Each resistor tier of a surge filter hangs between two end supports, which also pass the weight of the tiers above; design that support, one part for both ends, 240 a year. Take the datum on the face that the resistor's spacers press on, at mid-length, level with the insulators below; x points away from the resistor. Insulators with M10 threads and 64 mm end flanges stand below (z = 0) and above (z = 120) at x = 30, y = ±170, each upper one pressing down with up to 250 N; their positions scatter by 2 mm. Two M6 rods end at y = ±178, z = 60, an M10 brace stud at y = 0, z = 73, and M6 bolts at y = -130, z = 26 and y = -152, z = 60. The support sits in a damp, ventilated case and must conduct, as it is bonded to the resistor.

The insulators stand 30 mm outside the face that holds the resistor, and 120 mm apart in height. A channel with its flanges turned outward joins these faces in one piece: the web takes rods, brace and M6 bolts, the flanges take the insulators.

It is 5 mm S235, laser cut, folded twice and hot-dip galvanised afterwards, so the cut edges are covered. The load bends the upper flange about the web's outboard face, at x = 5: 250 N × 25 mm = 6250 N mm. Over about 60 mm of flange, Z is 60 × 5²/6 = 250 mm³, which gives 25 MPa.

The four insulator holes are 15 mm for M10, leaving 2.5 mm each way for the scatter. The holes for rods and M6 bolts are 6.6 mm, the brace's 11 mm. Length is 390 mm, which leaves 25 mm beyond the insulators' hole centres at each end. The lower flange is 55 mm wide, the upper 48. Both M6 bolt holes are in every piece, so one part turned round serves both ends.

The model, in FreeCAD:

```python
"""Tier channel. The back of its web is x = 0."""

import FreeCAD as App
import Part
from FreeCAD import Vector

UP = Vector(0, 0, 1)
RIGHT = Vector(1, 0, 0)
SIDES = (-1, 1)
CLEAR = {6: 6.6, 8: 9, 10: 11, 12: 13.5, 16: 17.5}
PHASE_PITCH = 200
STACK_FIX = 340
TIER_H, TIER_L, TIER_T, TIER_WEB_X, TIER_FLANGE, TIER_TOP_FLANGE = 120, 390, 5, 170, 55, 48
TIER_HOLE = 15  # M10 with room for the scatter of the insulators
TIE_ROD_Y = 178
TIE_ROD_Z = 60
BRACE_RISE = 73
LINK_REACH = 34
LOW_Z = TIE_ROD_Z - LINK_REACH
BOND_Y = 130
STAR_Y = 152


def bend(shape, x, radius):
    """Round the full-length edges at x."""
    edges = [e for e in shape.Edges if abs(e.Length - TIER_L) < 1e-4 and abs(e.CenterOfMass.x - x) < 1e-4]
    return shape.makeFillet(radius, edges)


def holes(d, spots, way=UP, reach=8):
    """Holes along way, reaching to both sides of each spot."""
    return [Part.makeCylinder(d / 2, 2 * reach, Vector(*spot) - way * reach, way) for spot in spots]


corners = [
    (0, 0),
    (TIER_FLANGE, 0),
    (TIER_FLANGE, TIER_T),
    (TIER_T, TIER_T),
    (TIER_T, TIER_H - TIER_T),
    (TIER_TOP_FLANGE, TIER_H - TIER_T),
    (TIER_TOP_FLANGE, TIER_H),
    (0, TIER_H),
]
points = [Vector(x, -TIER_L / 2, z) for x, z in corners]
part = Part.Face(Part.makePolygon(points + points[:1])).extrude(Vector(0, TIER_L, 0))

# bends have an inside radius of TIER_T
part = bend(part, TIER_T, TIER_T)
part = bend(part, 0, 2 * TIER_T)

cutters = holes(TIER_HOLE, [(PHASE_PITCH - TIER_WEB_X, s * STACK_FIX / 2, z) for s in SIDES for z in (0, TIER_H)])
cutters += holes(CLEAR[6], [(0, s * TIE_ROD_Y, TIE_ROD_Z) for s in SIDES], RIGHT)
cutters += holes(CLEAR[6], [(0, -BOND_Y, LOW_Z), (0, -STAR_Y, TIE_ROD_Z)], RIGHT)
cutters += holes(CLEAR[10], [(0, 0, BRACE_RISE)], RIGHT)

result = part.cut(cutters)
Part.show(result)
```
